- Job: close the underside of a drone's motor pod, over a potted motor controller, and on four of the six pods carry a spray nozzle.
- Datum: the rotor's axis. The pod's lower rim is 89.7 mm across, and the controller ends flush with it.
- A rubber gasket, 89.6 x 73 mm, is squeezed to 0.8 mm between rim and lid.
- The rim has four M3 threads on a 40.5 mm radius, at 45° to the arm.
- The nozzle hangs on a rubber mount with a 37 mm flange, 3 mm thick. Its four 2.9 x 9.5 mm thread-forming screws sit on a 14.5 mm radius, also at 45°.
- The nozzle assembly weighs roughly 80 g and reaches 240 mm down, so knocks pull on those screws.
- Spray, dust and washing from below. One lid serves every pod: 18,000 a year.

Since the controller is flush with the rim, the lid's upper face can be a plain flat disc, which also seals best. I mould it in PA6-GF30, 89.6 mm across and 2.5 mm thick, parted at that face.

The nozzle's screws reach 6.5 mm past the flange, more than the disc's thickness. Four 7 mm bosses therefore stand 6 mm down from it. Their pilot holes are 7.3 mm deep and blind, with 1.2 mm of plastic left above, so no water gets in on pods without a nozzle.

A sideways knock pulls on two bosses and pushes on the others. A ring joins all four, and four low ribs carry the load out toward the rim. Gasket screws pass through plain 3.4 mm holes outside the ribs. All features point down, so the mould needs no slides.

The part in build123d (millimetres):

```python
"""Pod lid."""

import math
from build123d import *

DRAFT = 1
RIB_DRAFT = 0.6
CLEAR = {3: 3.4, 4: 4.5, 5: 5.5}  # ISO 273 medium
PILOT = 2.3  # for 2.9 thread-forming screws
RIB_TIP = 1.2
BASE_D = 91
LID_T, LID_SCREW_R, MOUNT_SCREW_R, LID_BOSS_H = 2.5, 40.5, 14.5, 6
Z = Vector(0, 0, 1)
ADD = Mode.ADD
CUT = Mode.SUBTRACT


def sin(degrees):
    return math.sin(math.radians(degrees))


def cos(degrees):
    return math.cos(math.radians(degrees))


def tan(degrees):
    return math.tan(math.radians(degrees))


def polar(r, angle, across=0):
    """The point r along the line at that angle, and across to the left of it."""
    return r * cos(angle) - across * sin(angle), r * sin(angle) + across * cos(angle)


def ring_of(points):
    return zip(points, points[1:] + points[:1])


def anticlockwise(points):
    points = list(points)
    return points if sum(a[0] * b[1] - a[1] * b[0] for a, b in ring_of(points)) > 0 else points[::-1]


def inset(points, by):
    """The outline with every side moved inward."""
    points = anticlockwise(points)
    normals = [Vector(a[1] - b[1], b[0] - a[0]).normalized() for a, b in ring_of(points)]
    moves = [(m + n) * (by / (1 + m.dot(n))) for m, n in zip(normals[-1:] + normals, normals)]
    return [(x + move.X, y + move.Y) for (x, y), move in zip(points, moves)]


def outline(points, plane=Plane.XY, radius=0):
    with BuildSketch(plane) as sketch:
        Polygon(*anticlockwise(points), align=None)
        if radius:
            fillet(sketch.vertices(), radius)
    return sketch.sketch


def flat_loft(sections):
    """Lofts through polygons with parallel sides; its faces are true planes."""
    add(Solid(Shell([Face(face.outer_wire()) for face in loft(sections, ruled=True, mode=Mode.PRIVATE).faces()])))


def drafted(points, plane, start, end, draft=0, radius=0):
    """An outline extruded from start to end along the plane's normal, narrowing by the draft."""
    lean = abs(end - start) * tan(draft)
    with BuildPart() as part:
        first = outline(points, plane.offset(start), radius)
        if draft and radius:
            loft([first, outline(inset(points, lean), plane.offset(end), radius - lean)], ruled=True)
        elif draft:
            flat_loft([first, outline(inset(points, lean), plane.offset(end))])
        else:
            extrude(first, end - start)
    return part.part


def peg(at, way, d, length, draft=0):
    plane = Plane(at, z_dir=way)
    return Solid.make_cone(d / 2, d / 2 - length * tan(draft), length, plane) if draft else Solid.make_cylinder(d / 2, length, plane)


def bosses(places, way, d, length, draft=0):
    add([peg(at, way, d, length, draft) for at in places])


def holes(places, way, d, depth, draft=0):
    add([peg(at, way, d, depth, draft) for at in places], mode=CUT)


def turned(profile, at=(0, 0, 0), way=Z, mode=ADD, seam=None):
    """Revolves a profile of (radius, height) about the axis through at."""
    radial = seam or Plane(at, z_dir=way).x_dir
    revolve(outline(profile, Plane(at, radial, radial.cross(Vector(way)))), Axis(at, way), mode=mode)


def rib(a, b, root, tip, tip_width=RIB_TIP, draft=RIB_DRAFT):
    """An upright rib from a to b, which thins from its root's level to its tip's."""
    along = Vector(*b) - Vector(*a)
    half = tip_width / 2 + abs(tip - root) * tan(draft)
    return drafted([(-half, root), (half, root), (tip_width / 2, tip), (-tip_width / 2, tip)], Plane(a, Z.cross(along), along), 0, along.length)


LID_SCREWS = [polar(LID_SCREW_R, 45 + 90 * k) for k in range(4)]
MOUNT_SCREWS = [polar(MOUNT_SCREW_R, 45 + 90 * k) for k in range(4)]

r = BASE_D / 2 - 0.7
with BuildPart() as lid:
    turned([(0, 0), (r, 0), (r - 0.1, -1), (r - 1.5, -LID_T), (0, -LID_T)])
    turned([(MOUNT_SCREW_R - 1, -LID_T), (MOUNT_SCREW_R + 1, -LID_T), (MOUNT_SCREW_R + 0.8, -LID_T - LID_BOSS_H), (MOUNT_SCREW_R - 0.8, -LID_T - LID_BOSS_H)])
    bosses([(*p, -LID_T) for p in MOUNT_SCREWS], -Z, 7, LID_BOSS_H, DRAFT)
    add([rib(polar(MOUNT_SCREW_R, a), polar(r - 6, a), -LID_T, -LID_T - 2, 1.5) for a in range(0, 360, 90)])
    holes([(*p, -LID_T - LID_BOSS_H) for p in MOUNT_SCREWS], Z, PILOT, LID_BOSS_H + 1.3)
    holes([(*p, 0) for p in LID_SCREWS], -Z, CLEAR[3], LID_T)

result = lid.part
```
